This cap closes a rodless air cylinder and stops its piston at x -12. Datum: the barrel's end face, x outward; y across, z up from the base, in mm.
- Barrel 83 square; bore 50 at z 50, flared for 2.5; M8 threads at y ±32.5, z 9 and 74. The screws' heads, 13 × 22, also take the machine's bolts.
- G3/8 port (ISO 228) on the -y side, joined to the barrel's 8 mm airway at y -17.5, z 22 (O-ring 9 × 2).
- Bore seal: O-ring 42 × 4.
- Cushion tube on the bore axis, stem 13.95 × 12; air passes through it.
- Needle from above at x 7, y -17.5, throttling a bypass round the tube: head 7.9 × 9, M6, 30 long, cone 4 to 2.
- Sealing band, 14 wide, leaves at z 74 under a clamp 19 wide, M4 at x 30.5.
- Cover on z 83: M5 at x 22, y ±17.5.
- 8 bar, 10 when braking; 1,000 a year.

With 1,000 a year, a block milled from 6061-T6 bar needs no casting tool, provided every airway is a straight drilling.

The body is 40 mm long. Its counterbores sink the 22 mm screw heads by 0.6 mm, so brackets sit flat on the cap. A 12 mm spigot carries the O-ring on a 43.6 mm floor: (50 - 43.6) / 2 = 3.2 mm for a 4 mm cord, a 20% squeeze, well behind the bore's flare.

The side port sits at z 27, where it cuts into the airway at z 22. The tube is higher, at z 50, so a second drilling rises to it from below, and its mouth is a G3/8 port for a plug.

The needle's hole steps from 8 to 5 to 3 mm, and the last step is the seat. A cross drilling links it to the tube, closed outside by a pressed ball.

A notch 19.3 mm wide, with its floor at z 74, lets the band run out flat under its clamp.

CAD program (FreeCAD, mm):

```python
"""End cap."""

import math

import FreeCAD as App
import Part
from FreeCAD import Vector

BORE = 50
SIDE, CORNER = 83, 5
HALF = SIDE / 2
CAP_L = 40
SCREW_SQUARE = 65
AXIS_Z = 50
GALLERY_Y, GALLERY_Z, PASSAGE_D = 17.5, 22, 8
INNER_W = 14
INNER_Z = AXIS_Z + math.sqrt(BORE**2 - INNER_W**2) / 2  # where its edges meet the bore
SPIGOT_D, SPIGOT_L = BORE - 0.1, 12
GLAND_X, GLAND_D, GLAND_W = -7, 43.6, 5.2  # for an O-ring 42 x 4
NOTCH_W, EDGE = 19.3, 0.5
NOTCH_RUN_OUT = 3  # into the spigot, behind its O-ring
END_PORT_X = 20
LOW_PORT_Z = 27
NEEDLE_X, NEEDLE_Y = 7, -17.5
BYPASS_Z, LINK_Z = 55, 46.5
CAP_HEAD_L = 22
BALL_D = 6
BLOCK_SCREW_X = 22
BLOCK_SCREW_Y = 17.5
ANCHOR_SCREW_X = 30.5
POINT = math.tan(math.radians(20)) / 2  # height of a drill's point, by its diameter
PORT = dict(d=15.25, depth=29, size=16.66, length=14, chamfer=EDGE)  # G3/8, pitch 1.337, ISO 228; fittings seal on the cap's face
BOLT_HOLE = dict(d=9, depth=CAP_L + 1, seat=14, seat_depth=CAP_HEAD_L + 0.6)
BLOCK_TAP = dict(d=4.2, depth=15, size=5, length=12)  # M5 x 0.8
ANCHOR_TAP = dict(d=3.3, depth=12, size=4, length=9.5)  # M4 x 0.7
TUBE_SEAT = dict(d=13.8, depth=42, size=14, length=13)
NEEDLE_BORE = dict(d=7.8, depth=14, size=8, length=13)
NEEDLE_TAP = dict(d=5, depth=30, size=6, length=27)  # M6 x 1
NEEDLE_SEAT = dict(d=3, depth=35)
BYPASS = dict(d=3, depth=SPIGOT_L + NEEDLE_X)
BOTH = (1, -1)
DOWN = Vector(0, 0, -1)
CORNERS = [(i * SCREW_SQUARE / 2, HALF + k * SCREW_SQUARE / 2) for i in BOTH for k in BOTH]


def cap_holes(front, gallery_x):
    """(drilling, mouth, way) of all holes but the ports and their air passages; front is the sign of y on the ports' side."""
    gallery = dict(d=PASSAGE_D, depth=gallery_x + 3, seat=13, seat_depth=1.5)
    link = dict(d=5.8, depth=HALF + max(0, front * NEEDLE_Y) + 2, size=BALL_D - 0.04, length=8)
    return [
        *[(BOLT_HOLE, Vector(CAP_L, y, z), Vector(-1, 0, 0)) for y, z in CORNERS],
        *[(BLOCK_TAP, Vector(BLOCK_SCREW_X, s * BLOCK_SCREW_Y, SIDE), DOWN) for s in BOTH],
        *[(step, Vector(NEEDLE_X, NEEDLE_Y, SIDE), DOWN) for step in (NEEDLE_BORE, NEEDLE_TAP, NEEDLE_SEAT)],
        (ANCHOR_TAP, Vector(ANCHOR_SCREW_X, 0, INNER_Z), DOWN),
        (TUBE_SEAT, Vector(-SPIGOT_L, 0, AXIS_Z), Vector(1, 0, 0)),
        (BYPASS, Vector(-SPIGOT_L, NEEDLE_Y, BYPASS_Z), Vector(1, 0, 0)),
        (gallery, Vector(0, front * GALLERY_Y, GALLERY_Z), Vector(1, 0, 0)),
        (link, Vector(NEEDLE_X, -front * HALF, LINK_Z), Vector(0, front, 0)),
    ]


def port(mouth, way, reach):
    return [(PORT, mouth, way), (dict(d=PASSAGE_D, depth=reach), mouth, way)]


END_PORT = Vector(END_PORT_X, -HALF, LOW_PORT_Z)
END_CAP_HOLES = [
    *cap_holes(-1, END_PORT_X),
    *port(END_PORT, Vector(0, 1, 0), HALF),
    *port(Vector(END_PORT_X, 0, 0), Vector(0, 0, 1), AXIS_Z),  # a plugged port below carries the air up to the tube
]


def drill(part, mouth, way, d, depth, size=0, length=0, seat=0, seat_depth=0, chamfer=0):
    """Cuts a hole into the part."""
    for diameter, deep in ((d, depth), (size, length), (seat, seat_depth)):
        if diameter:
            part = part.cut(Part.makeCylinder(diameter / 2, deep, mouth, way))
    if chamfer:
        rim = size / 2 + chamfer
        part = part.cut(Part.makeCone(rim, 0, rim, mouth, way))
    return part.cut(Part.makeCone(d / 2, 0, d * POINT, mouth + way * depth, way))


body = Part.makeBox(CAP_L, SIDE, SIDE, Vector(0, -HALF, 0))
body = body.makeFillet(CORNER, [e for e in body.Edges if e.BoundBox.XLength > 1])
body = body.makeChamfer(EDGE, [e for e in body.Edges if e.BoundBox.XLength < 0.01])

gland_back, gland_front = GLAND_X - GLAND_W / 2, GLAND_X + GLAND_W / 2
spigot = Part.Face(Part.makePolygon([Vector(x, y, AXIS_Z) for x, y in (
    (-SPIGOT_L, 0),
    (0, 0),
    (0, SPIGOT_D / 2),
    (gland_front, SPIGOT_D / 2),
    (gland_front, GLAND_D / 2),
    (gland_back, GLAND_D / 2),
    (gland_back, SPIGOT_D / 2),
    (-SPIGOT_L + EDGE, SPIGOT_D / 2),
    (-SPIGOT_L, SPIGOT_D / 2 - EDGE),
    (-SPIGOT_L, 0),
)]))
body = body.fuse(spigot.revolve(Vector(0, 0, AXIS_Z), Vector(1, 0, 0), 360)).removeSplitter()

# the inner band runs over the spigot and onto the notch's floor
notch = Part.makeBox(
    CAP_L + NOTCH_RUN_OUT, NOTCH_W, SIDE - INNER_Z, Vector(-NOTCH_RUN_OUT, -NOTCH_W / 2, INNER_Z)
)
body = body.cut(notch)

for hole, mouth, way in END_CAP_HOLES:
    body = drill(body, mouth, way, **hole)

result = body.removeSplitter()
Part.show(result)
```
